A cart pulls itself along a fixed roller chain, and at each end of the chain this part takes the pull from an M10 tension bolt that reaches 150 mm beyond the last chain pin and carries two nuts, together 17 mm long. The bolt's axis lies 42 mm above the floor of a steel channel, with 24 mm free to each side of it; the workshop floor is 60 mm above the channel's floor and must stay clear. The pull peaks at 6 kN, always toward the chain, in dust and hand-applied oil, and a year's output needs 24.

The pull acts 42 above the channel, so the part is a short post that bends at its foot: 6,000 x 42 = 252 N m. A block 35 long and 30 wide sees 252,000 / 6,125 = 41 MPa there, so S235 bar is enough and welds directly to the channel.

One plain 11 hole passes the bolt. The nuts bear on the far face and draw the chain tight, so no thread is needed in the block. At 30 wide it leaves 9 to each side, too narrow at this depth for a welding torch, so two fillets with a throat of 4 run across the near and far faces, each over the full 30. The bending puts 252,000 / 35 = 7,200 N on each, or 7,200 / 120 = 60 MPa; with 6,000 / 240 = 25 MPa of shear that makes 65 MPa, which they carry easily. The 55 height keeps 7 of metal over the hole and ends 5 below the workshop floor.

The part in CadQuery (millimetres):

```python
"""Chain anchor, drawn about its middle: the channel's floor is z = -27.5, while CHAIN_Z counts from the workshop floor."""

import cadquery as cq

M10_CLEAR = 11
PACKER = (30, 20, 4)  # takes up the error of a weldment; it is chosen from 1 to 7 thick
RAIL_H = 60
CHAIN_H = 16.13
BED_H = 25
CHAIN_GUIDE = (40, 20, 5)  # the chain lies in it with 3.6 to each side, and so follows the cart's side play of 1 and the flanges' wear
CHAIN_GUIDE_Z = BED_H + PACKER[2] - RAIL_H
CHAIN_Z = CHAIN_GUIDE_Z + CHAIN_GUIDE[2] + CHAIN_H / 2
ANCHOR = (35, 30, 55)

result = (
    cq.Workplane("XY")
    .box(*ANCHOR)
    .faces(">X")
    .workplane(origin=(0, 0, CHAIN_Z + RAIL_H - ANCHOR[2] / 2))
    .hole(M10_CLEAR)
)
```
